Between a wheel motor and its bevel pinion in a pipe robot, this part carries 1 N m at 40 rpm, and 1.5 N m at the current limit. Measured from the motor's face, the motor's 6 mm shaft stands out 16 mm, through a boss 2 mm high, with a flat 0.5 mm deep along its last 12 mm, a ball bearing of 8 mm bore, with an inner ring 10.6 mm across, sits from 32 to 37 mm, and the pinion of 6 mm bore starts at 37 mm, with a 2 mm cross hole at 41 mm, the middle of its teeth at 48.5 mm, 6.8 mm off the axis, and room up to 50 mm. All of it turns inside a 16 mm bore up to the bearing, in grease and damp air, the motor must come off for service, and 18 are needed a year.

The motor's own bearings steady one end and the ball bearing the other, so the job is a stepped sleeve with a socket. It is drawn in 303 stainless, which cuts cleanly and doesn't rust, but the pin's hole asks for a stronger one, 17-4 PH. Journal and pinion seat are made in one chucking, so that the pinion runs true.

The socket is 6 mm and 13.5 mm deep. Two M4 set screws bear on the motor's flat; once the shaft is drawn out of its bore, loosening them frees the motor. The sleeve is 15 mm across because a 5 mm screw on that flat then ends flush, and 0.5 mm is left to the surrounding bore.

Behind the sleeve the shaft drops to 9 mm, a shoulder that touches only the bearing's inner ring. The 8 mm journal follows, then a 5.98 mm seat for the pinion, drilled for a 2 mm spring pin. That seat is the thinnest section: 16 × 1,500 / (π × 5.98³) = 36 MPa in torsion, before the hole's effect. The teeth bend it harder. They push with 1,500 / 6.8 = 221 N, 11.5 mm beyond the bearing's edge: 32 × 221 × 11.5 / (π × 5.98³) = 121 MPa, and with the torsion √(121² + 3 × 36²) = 136 MPa; their separating force adds 3. 303 yields from 190 MPa up, so the solid seat holds.

At the pin's hole it doesn't. The hole leaves a section modulus of π × 5.98³ / 32 − 2 × 5.98² / 6 = 9.07 mm³, and the teeth push 7.5 mm beyond it: 221 × 7.5 / 9.07 = 183 MPa, and about 1.9 times that at the hole's edge, 348 MPa. At 1 N m the edge still sees 232 MPa. This bending reverses with every turn, and 303 endures only some 240 MPa of it when polished, less when drilled: it would crack there in steady running. The shaft must be turned from 17-4 PH stainless, bought aged to H1150, which yields from 725 MPa and endures about 460; its shape stays. Even so, 1.5 N m is for short pulls, not for steady running.

CAD program (build123d, mm):

```python
"""Input shaft. z = 0 is its motor end, 3 mm from the motor's face.

BLOCK_FRONT, INPUT_FROM, INPUT_TO and the pinion's places count from the wheels' axle, 62 mm from that face.
"""

from build123d import *

LEAD_IN = 0.4  # chamfer of bores, spigots and shaft ends
SLIP = 0.02  # off a shaft that is pushed in by hand
PITCH = {3: 0.5, 4: 0.7, 5: 0.8}  # ISO coarse threads
EASE = 0.3  # chamfer of small bores and journals
F688 = (8, 16, 5, 10.6, 18, 1)
SHAFT_D = 6  # the motor's shaft, and the pinion's bore
BLOCK_FRONT = -34
NOSE_L = 8
PINION_BACK = -(BLOCK_FRONT + NOSE_L + F688[5])
PINION_PIN = (2, 10, 21)
INPUT_FROM, INPUT_TO, INPUT_D, INPUT_SOCKET, INPUT_SLEEVE, INPUT_SCREWS = -59, -12.5, 15, 13.5, 15.5, (4, 10)
COLLAR_D = 10
FLIP = Rot(180, 0, 0)


def facing(point, way):
    """A place on a face that looks along way."""
    return Plane(origin=point, z_dir=way).location


def half_section(points):
    """The (radius, z) outline of a turned piece."""
    with BuildSketch(Plane.XZ) as sketch:
        with BuildLine():
            Polyline(*points, close=True)
        make_face()
    return sketch.sketch


def bore(places, d, depth, lead=LEAD_IN):
    """Flat-bottomed bores with a lead-in."""
    with Locations(*places):
        Cylinder(d / 2, depth, align=(Align.CENTER, Align.CENTER, Align.MAX), mode=Mode.SUBTRACT)
        if lead:
            Cone(d / 2, d / 2 + lead, lead, align=(Align.CENTER, Align.CENTER, Align.MAX), mode=Mode.SUBTRACT)


def drilled_depth(d, depth):
    """A blind thread's hole goes three pitches deeper."""
    return depth + 3 * PITCH[d]


def tapped(places, d, depth, through=False):
    bore(places, d, depth, 0)
    if not through:
        bore(places, d - PITCH[d], drilled_depth(d, depth), 0)


def across(d, z):
    """The mouth of a hole across a shaft or hub."""
    return facing((d / 2, 0, z), (1, 0, 0))


def solid_of(outline):
    return half_section([(0, outline[0][1]), *outline, (0, outline[-1][1])])


def input_outline():
    """z from the shaft's motor end."""
    journal, tip = -PINION_BACK - F688[2] - INPUT_FROM, INPUT_TO - INPUT_FROM
    seat = journal + F688[2] - 0.1
    return [(INPUT_D / 2 - LEAD_IN, 0), (INPUT_D / 2, LEAD_IN), (INPUT_D / 2, INPUT_SLEEVE), (COLLAR_D / 2 - 0.5, INPUT_SLEEVE + 1.5), (COLLAR_D / 2 - 0.5, journal), (F688[0] / 2, journal),
            (F688[0] / 2, seat - EASE), (F688[0] / 2 - EASE, seat), (SHAFT_D / 2 - SLIP / 2, seat), (SHAFT_D / 2 - SLIP / 2, tip - LEAD_IN), (SHAFT_D / 2 - LEAD_IN, tip)]


INPUT_CROSS_HOLE, INPUT_GRUBS = across(SHAFT_D, -PINION_PIN[2] - INPUT_FROM), [across(INPUT_D, z) for z in INPUT_SCREWS]

with BuildPart() as part:
    revolve(solid_of(input_outline()), Axis.Z)
    bore([FLIP], SHAFT_D, INPUT_SOCKET)
    tapped(INPUT_GRUBS, 4, INPUT_D / 2, through=True)
    bore([INPUT_CROSS_HOLE], PINION_PIN[0], SHAFT_D, 0)

result = part.part
```
